A scrubber's two disc brushes turn under a flat steel deck. This wall closes one long side of the deck, keeps the water in and carries a strip brush that seals to the floor.

Datum: the deck's centre and underside.
- Deck edge to follow: straight from (−277, 158) towards (147, 294), round that corner at 200 mm radius, then straight to (277, 294).
- Removable guards begin at x −283 and +283.
- Strip brush: a 6 mm channel inside the wall, reaching up to 40 mm below the deck. Its M4 threads lie 50 mm below the deck, at 40, 150, 260 and 370 mm from the start and 95 mm past the corner.
- The floor is 110 mm below the deck.
- Knocks of 100 N at the lower edge.
- Alkaline water; hands pass the edge when brushes are changed.
- The deburring drum takes 300 mm at most.
- 1,000 a year.

The wall follows one gentle bend, so a flat strip is enough: 2 mm S235, laser cut with its holes, then rolled to 200 mm at the corner. It is welded to the deck along its top edge, flush with the deck's outline. Both are then painted, as bare S235 would rust in the wash water.

It is 70 mm high. That covers the whole fixing line of the strip brush and leaves 40 mm to the floor, which the bristles close. A knock of 100 N at the lower edge, spread over one screw pitch of 110 mm, gives 100 × 70 / 73 mm³ = 95 MPa.

Five 4.5 mm holes, 20 mm above the lower edge, let M4 screws pass from outside, so a worn strip comes off without touching the brushes. The ends stop 6 mm short of the guards in x, which lets those slide off.

At about 575 mm the blank is too long for the drum. Its lower edge and ends are therefore broken by 0.3 mm at the bench. The top edge is left square for the weld.

The model, in build123d:

```python
"""Deck band. x and y start at the deck's centre; the deck's underside is at z = 150."""

import math
from build123d import *

EDGE_BREAK = 0.3
DECK_Z = 150
GUARD_Z = 80
GUARD_T = 2
SKIRT_SCREW_Z = 100
DECK_HALF = [(-147, -294, 200), (-420, -294, 55), (-420, 112, 55)]  # about its middle; the other half is this one turned round
DECK_SPLIT, DECK_GAP = -283, 6
UP = (0, 0, 1)
RIGHT = (1, 0, 0)
CLEAR = {3: 3.4, 4: 4.5, 5: 5.5, 6: 6.6, 8: 9, 10: 11}  # clearance holes, ISO 273 medium


def at(point, way=UP, x=None):
    """A place at point whose z runs along way."""
    return Plane(origin=point, z_dir=way, x_dir=x or (RIGHT if abs(Vector(way).normalized().X) < 1e-6 else Vector(UP).cross(Vector(way)))).location


def course(corners, inset=0.0, closed=True):
    """Lines and arcs through corners (x, y, radius), moved to the left by inset."""
    points, edges, last = [Vector(c[0], c[1]) for c in corners], [], None
    marks = []
    for k, corner in enumerate(corners):
        first, final = not closed and k == 0, not closed and k == len(corners) - 1
        a = (points[1] - points[0] if first else points[k] - points[k - 1]).normalized()
        b = a if final else (points[(k + 1) % len(points)] - points[k]).normalized()
        turn = math.atan2(a.cross(b).Z, a.dot(b))
        inward = Vector(-a.Y - b.Y, a.X + b.X).normalized()
        tip = points[k] + inward * (inset / math.cos(turn / 2))
        radius = corner[2] - math.copysign(1, turn) * inset if len(corner) > 2 and corner[2] and abs(turn) > 1e-9 else 0
        if radius > 1e-6:
            run = radius * math.tan(abs(turn) / 2)
            marks.append((tip - a * run, tip + inward * math.copysign(radius / math.cos(turn / 2) - radius, turn), tip + b * run))
        else:
            marks.append((tip,))
    for mark in marks + ([marks[0][:1]] if closed else []):
        if last is not None and (mark[0] - last).length > 1e-6:
            edges.append(Edge.make_line(last, mark[0]))
        if len(mark) == 3:
            edges.append(Edge.make_three_point_arc(*mark))
        last = mark[-1]
    return Wire(edges)


def strip(corners, near, far):
    """A face that follows a line through corners, from near to far on its left."""
    a, b = course(corners, near, False), course(corners, far, False)
    face = Face(Wire([*a.edges(), Edge.make_line(a @ 1, b @ 1), *b.edges(), Edge.make_line(b @ 0, a @ 0)]))
    return face if face.normal_at().Z > 0 else -face


def rod(place, diameter, start, end):
    """A cylinder along the z of place."""
    return Solid.make_cylinder(diameter / 2, abs(end - start), Plane(place).offset(min(start, end)))


def bores(places, diameter, depth, over=3):
    """Holes into the part that is being built, each down the z of its place."""
    add([rod(place, diameter, -depth, over) for place in places], mode=Mode.SUBTRACT)


DECK_OUTLINE = [*DECK_HALF, *[(-x, -y, r) for x, y, r in DECK_HALF]]


def along(a, b, x):
    return x, a[1] + (b[1] - a[1]) * (x - a[0]) / (b[0] - a[0])


BAND_PATH = [along(*DECK_OUTLINE[2:4], DECK_SPLIT + DECK_GAP), DECK_OUTLINE[3], along(*DECK_OUTLINE[3:5], -DECK_SPLIT - DECK_GAP)]


def skirt_screws(path, spots):
    """Places on the outside of the wall: which straight, and how far along it."""
    ways = [(Vector(*b[:2]) - Vector(*a[:2])).normalized() for a, b in zip(path, path[1:])]
    return [at(Vector(*path[k][:2], SKIRT_SCREW_Z) + ways[k] * far, (-ways[k].Y, ways[k].X, 0)) for k, far in spots]


BAND_SCREWS = skirt_screws(BAND_PATH, [*[(0, 40 + 110 * k) for k in range(4)], (1, 95)])


def deck_wall(path, screws):
    with BuildPart() as wall:
        with BuildSketch(Plane.XY.offset(GUARD_Z)):
            add(strip(path, -GUARD_T, 0))
        extrude(amount=DECK_Z - GUARD_Z)
        bores(screws, CLEAR[4], GUARD_T + 1)
    return wall.part


with BuildPart() as band:
    add(deck_wall(BAND_PATH, BAND_SCREWS))
    upright = band.edges().filter_by(Axis.Z).sort_by(Axis.X)
    chamfer([*band.edges().group_by(Axis.Z)[0], *upright[:2], *upright[-2:]], EDGE_BREAK)

result = band.part
```
